Job: clamp a bearing barrel in the eye of its post. The barrel's head, 35 mm across with two flats at 32 mm, sits against one side of the post. Its body passes through the 28 mm eye of the 15 mm thick post and comes out 7 mm on the other side, threaded M27 × 1. The eye's face there is about 35 mm across.

A drummer's stamp tilts the barrel with 17 N m, and it must not work loose or shift. A crank turns 3 mm beyond the end of the barrel, so stay clear of it. The nut is in plain view beside the barrel, which is red anodised aluminium, and the fitter should need only one size of spanner. We use 9,000 a year.

The nut fills the 7 mm of barrel that stands out, so it ends flush and keeps the full 3 mm to the crank. Its 35 mm outside covers the face of the eye and matches the barrel's head.

If the barrel tilts about the rim, 17 N m over 17.5 mm pulls about 1 kN on the thread. Spread over roughly 5 mm of M27 × 1, that is under 5 MPa in shear. The nut must clamp well above that pull, or each stamp rocks the barrel and works it loose. Tightened to 20 N m, it clamps with about 20 / (0.2 × 0.027) = 3.7 kN. That puts under 20 MPa on the thread, so aluminium is ample. Medium-strength thread locker, of a grade that cures on anodised aluminium, keeps the nut from turning. I use 6061-T6, turned, threaded and parted off from bar, and anodised red like the barrel.

Two flats 32 mm apart are milled afterwards, so the barrel's spanner fits here too. A 2 mm chamfer breaks the outer edge.

CAD program (OpenSCAD, mm):

```openscad
// Ring nut.

$fn = 96;

POST_W = 15;
BARREL_D = 35;
BARREL_HEAD = 14;
BARREL_L = 36;
BARREL_FLATS = 32;
BARREL_THREAD = 27;
NUT_H = BARREL_L - BARREL_HEAD - POST_W;

RING_NUT_PROFILE = [
    [BARREL_THREAD / 2, 0],
    [BARREL_D / 2, 0],
    [BARREL_D / 2, NUT_H - 2],
    [BARREL_D / 2 - 2, NUT_H],
    [BARREL_THREAD / 2, NUT_H]
];

module ring_nut() {
    intersection() {
        rotate_extrude() polygon(RING_NUT_PROFILE);
        cube([2 * BARREL_D, BARREL_FLATS, 2 * BARREL_L], center = true);
    }
}

ring_nut();
```
